- Job: hangs a horizontal forearm from the elbow spindle of a lifting arm.
- Datum: the spindle's axis; x runs along the forearm.
- Above: the spindle's flange, 140 mm across, with four M12 threads at x ±35 and y ±44 mm. A 7.5 mm brake disc lies between. A pilot of 59.6 mm passes through the disc and stands 4 mm below it.
- Below: the forearm, a 60 mm square tube along x, with a hose opening 36 mm wide and 64 mm long in its top. Two gussets, 6 mm thick, stand on the tube's sides at x = 0 and reach out to y ±62 mm.
- The M12 screws go in from below, beside the tube.
- Load: 1.7 kN·m of tilt.
- Hoses come down through the spindle into the forearm.
- 60 a year.

The flange must pass 1.7 kN·m from a narrow tube into four screws. I cut a 140 mm disc from 15 mm S355 plate, to match the spindle's flange. Laser cutting gives the whole outline, and the screw holes are drilled after the forearm is welded on, so heat can't shift them.

With the forearm's weight tipping it over its rim, the far pair of screws pulls hardest: 1,700,000 × 105 / 24,500 = 7.3 kN each. The screws stand 14 mm outside the tube's side. Over a strip 40 mm wide that bends the plate with 7,300 × 14 / 1,500 = 68 MPa.

The 13.5 mm holes leave 5 mm between an M12 cap screw's head and the tube, and 7 mm to the rim. The 60 mm bore centres on the pilot and is also the way through for the hoses.

The model, in FreeCAD:

```python
"""Forearm flange."""

import FreeCAD as App
import Part
from FreeCAD import Vector

CLEAR = {4: 4.5, 5: 5.5, 6: 6.6, 8: 9, 10: 11, 12: 13.5, 16: 17.5, 20: 22}
PILOT_D = 60
FORE_FLANGE_T = 15


def corners_of(x, y):
    return [(a * x / 2, b * y / 2) for a in (-1, 1) for b in (-1, 1)]


d = 140
thickness = FORE_FLANGE_T
bore = PILOT_D
screw = 12
screws = (70, 88)

plate = Part.makeCylinder(d / 2, thickness)
holes = [Part.makeCylinder(bore / 2, thickness)]
for x, y in corners_of(*screws):
    holes.append(Part.makeCylinder(CLEAR[screw] / 2, thickness, Vector(x, y, 0)))

result = plate.cut(holes)
Part.show(result)
```
